Gloved operators press 24 keys on a terminal; this part provides the keys, their return, their contacts and the seal behind the front wall. Depths run forward from the circuit board's face: the wall's inner side is at 4.6 mm, its outer side at 6.6 and a surrounding frame at 8.4. Openings for keys of 9.6 to 19.2 × 10.6 to 24.3 mm lie near x 68.6, 49.4, 35.4, 21.4, 3 and −39.6 and y 31.3, 9.5, −4.2, −17.9 and −31.6. Six 4.5 mm posts stand among the keys, and where x is below 36.6 mm the display takes everything above y 18, from the panel's centre. Between the keys, 1 mm ribs on the wall end 0.9 mm from the board. Six keys pass light from behind, each through a clear pipe 3.8 mm across and 6 mm long, with a 4.4 mm collar 1 mm thick at its rear end. Each must snap at 2 N or less, close gold pads on the board, last 500,000 presses and bear 10 N. Damp wiping must not reach the pads. The need is 5,000 a year.

Silicone can be key, spring and seal at once, so a single compression moulding does all three jobs. Each key stands on a web 0.9 mm high, sloped at 40° to the travel. The web is 0.27 to 0.35 mm across, thinnest under the largest key; in 40 Shore A I expect a snap at 1.3 to 1.6 N, to be confirmed on first mouldings. The wall's ribs pinch the 1 mm sheet by 0.1 mm, so the webs' feet can't spread.

Plungers stop 0.76 mm short of the board, which then takes the 10 N. The key tops are 0.8 mm above the frame, so a pressed key ends about level with it. The plungers' ends are printed with carbon ink: 4.5 mm dots, or 7 mm rings round the light bores. Two long keys have a dot near each end.

A tapered rim, 4.2 mm high, is squeezed 0.6 mm against the wall. Holes of 4.1 mm stretch over the posts and seal there, as the 3.6 mm light bores do over their pipes. Grooves 0.3 mm deep let air move as a key goes down.

The model, in build123d:

```python
"""Keymat. Z runs back from the key tops, at 0, to the board's face, at 9.2; x runs to the operator's left and y up."""

from math import radians, tan
from build123d import *

CASE_L = 180.4
WALL = 2
DRAFT = 1
BORE_DRAFT = 0.5
FACE_Z = 2.6
FLOOR_Z = FACE_Z + WALL
CROSS_BAR_Y = 18.2
KEY_L = 12.2
KEY_W = 10.6
KEY_R = 1.3
DIGIT_L = 9.6
CLEAR_L = 19.2
SCROLL_W = 13.4
ROW_PITCH, DIGIT_PITCH, DISPLAY_Y = 13.7, 14, 31.3
ENTER_W = KEY_W + ROW_PITCH
ROWS = [9.5 - n * ROW_PITCH for n in range(4)]
DIGIT_XS = [49.4 - n * DIGIT_PITCH for n in range(3)]
COMMAND_X, SCROLL_X, FUNCTION_XS = 68.6, 50.4, (3, -39.6)
PLAIN_KEYS = [  # place, length, width
    *[((x, DISPLAY_Y), KEY_L, SCROLL_W) for x in (COMMAND_X, SCROLL_X)],
    *[((COMMAND_X, y), KEY_L, KEY_W) for y in ROWS[:2]],
    ((COMMAND_X, ROWS[2] - ROW_PITCH / 2), KEY_L, ENTER_W),
    *[((x, y), DIGIT_L, KEY_W) for y in ROWS for x in DIGIT_XS],
    ((FUNCTION_XS[0] - (CLEAR_L - KEY_L) / 2, ROWS[3]), CLEAR_L, KEY_W)]
LIT_KEYS = [((x, y), KEY_L, KEY_W) for x in FUNCTION_XS for y in ROWS[:3]]
KEYS = PLAIN_KEYS + LIT_KEYS
LAMPS = [k[0] for k in LIT_KEYS]
PIPE_L = 6
COLLAR_T = 1
PIPE_BORE, COLLAR_GROOVE = 3.6, 5.2  # the key's bore stretches over the pipe and seals; its groove shuts the collar in
BOARD_Z = 9.2
RIB_XS, ROW_GAPS = (58.4, 42.4, 28.4, 12.9, -6, -28), [y - ROW_PITCH / 2 for y in ROWS[:3]]
MAT_POSTS = [(RIB_XS[3], ROW_GAPS[0]), (RIB_XS[3], ROW_GAPS[2]), (RIB_XS[5], ROW_GAPS[1]), (RIB_XS[0], CROSS_BAR_Y),
             (RIB_XS[0], ROW_GAPS[1]), (-22, 11)]
MAT_OUTLINE = [(77.4, -39.6), (77.4, 40.4), (36.7, 40.4), (36.7, 17.5), (-48.4, 17.5), (-48.4, -25.9), (-12.5, -25.9), (-12.5, -39.6)]
MAT_T, MAT_HOLE = 1, 4.1  # the holes stretch 10% over the posts and seal on them
RIM_T, RIM_TAPER, RIM_SQUEEZE = 1.5, 6, 0.6  # the board presses the mat's rim onto the housing's floor, by 14% of its height
WEB_H, WEB_ANGLE = 0.9, 40
WEB_ACROSS = {(DIGIT_L, KEY_W): 0.35, (KEY_L, KEY_W): 0.33, (KEY_L, SCROLL_W): 0.31, (CLEAR_L, KEY_W): 0.29, (KEY_L, ENTER_W): 0.27}
MAT_Z = BOARD_Z - MAT_T
KEY_ROOT_Z, WEB_SPREAD = MAT_Z - WEB_H, WEB_H * tan(radians(WEB_ANGLE))
KEY_TRAVEL, CONTACT_D, RING_D = 0.76, 4.5, 7  # the plungers' ends are printed with conductive carbon ink: dots, and rings under the lit keys
CONTACT_Z = BOARD_Z - KEY_TRAVEL
END_CONTACTS = {(KEY_L, ENTER_W): [(0, 8), (0, -8)], (CLEAR_L, KEY_W): [(5.4, 0), (-5.4, 0)]}  # a long key closes at either end
KEY_CONTACTS = [[(x + i, y + j) for i, j in END_CONTACTS.get((length, width), [(0, 0)])] for (x, y), length, width in PLAIN_KEYS]
CONTACTS = [at for places in KEY_CONTACTS for at in places]


def facing(z0, z1):
    return Plane((0, 0, z0), x_dir=(1, 0, 0), z_dir=(0, 0, z1 - z0))


def sides(solid):
    return solid.faces().filter_by(Plane.XY, reverse=True)


def block(length, width, radius, z0, z1, angle=DRAFT, grow=0):
    """A rounded block that has its sizes, plus grow a side, at z0 and narrows toward z1."""
    with BuildPart() as solid:
        with BuildSketch(facing(z0, z1)):
            RectangleRounded(length + 2 * grow, width + 2 * grow, radius + grow)
        extrude(amount=abs(z1 - z0))
        if angle:
            draft(sides(solid), facing(z0, z1), angle)
    return solid.part


def peg(d, z0, z1, angle=BORE_DRAFT):
    """A round post or bore that is d across at z0 and narrows toward z1."""
    with BuildPart() as solid:
        with BuildSketch(facing(z0, z1)):
            Circle(d / 2)
        extrude(amount=abs(z1 - z0))
        if angle:
            draft(sides(solid), facing(z0, z1), angle)
    return solid.part


def mat_outline(inset=0):
    with BuildSketch() as outline:
        Polygon(*MAT_OUTLINE, align=None)
        fillet(outline.vertices(), 3)
        if inset:
            offset(amount=-inset)
    return outline.sketch


def at_keys(shape):
    return [Location(at) * shape(length, width) for at, length, width in KEYS]


def key_top(length, width):
    """A key on its sloping web."""
    with BuildPart() as key:
        add(block(length, width, KEY_R, KEY_ROOT_Z, 0))
        fillet(key.edges().group_by(Axis.Z)[0], 0.6)
        add(block(length, width, KEY_R, MAT_Z, KEY_ROOT_Z, WEB_ANGLE, grow=WEB_SPREAD))
    return key.part


def key_hollow(length, width):
    """The room under a key, round the plunger whose end is its contact."""
    across = WEB_ACROSS[length, width]
    with BuildPart() as hollow:
        add(block(length, width, KEY_R, MAT_Z, KEY_ROOT_Z, WEB_ANGLE, grow=WEB_SPREAD - across))
        add(block(length, width, KEY_R, MAT_Z, BOARD_Z, 0, grow=WEB_SPREAD - across))
    return hollow.part


def keymat_outside():
    with BuildPart() as mat:
        with BuildSketch(Plane.XY.offset(MAT_Z)):
            add(mat_outline())
            add(mat_outline(RIM_T), mode=Mode.SUBTRACT)
        extrude(amount=FLOOR_Z - RIM_SQUEEZE - MAT_Z)
        draft(sides(mat), facing(MAT_Z, FLOOR_Z), RIM_TAPER)
        fillet(mat.edges().group_by(Axis.Z)[0], 0.2)
        with BuildSketch(Plane.XY.offset(MAT_Z)):
            add(mat_outline())
        extrude(amount=MAT_T)
        add(at_keys(key_top))
    return mat.part


with BuildPart() as mat:
    add(keymat_outside())
    with BuildSketch(Plane.XY.offset(BOARD_Z)):  # air grooves from key to key and out into the case
        for y, end in [(DISPLAY_Y, SCROLL_X), *[(y, FUNCTION_XS[1]) for y in ROWS[:3]], (ROWS[3], FUNCTION_XS[0])]:
            with Locations((end, y)):
                Rectangle(CASE_L, 1.5, align=(Align.MIN, Align.CENTER))
    extrude(amount=-0.3, mode=Mode.SUBTRACT)
    add(at_keys(key_hollow), mode=Mode.SUBTRACT)
    for places, d in ((CONTACTS, CONTACT_D), (LAMPS, RING_D)):
        with Locations(*places):
            add(peg(d, KEY_ROOT_Z, CONTACT_Z, 0))
    with Locations(*LAMPS):
        add(peg(PIPE_BORE, 0, CONTACT_Z, 0), mode=Mode.SUBTRACT)
        add(peg(COLLAR_GROOVE, PIPE_L - COLLAR_T, PIPE_L, 0), mode=Mode.SUBTRACT)
    with Locations(*MAT_POSTS):
        add(peg(MAT_HOLE, MAT_Z, BOARD_Z, 0), mode=Mode.SUBTRACT)

result = mat.part
```
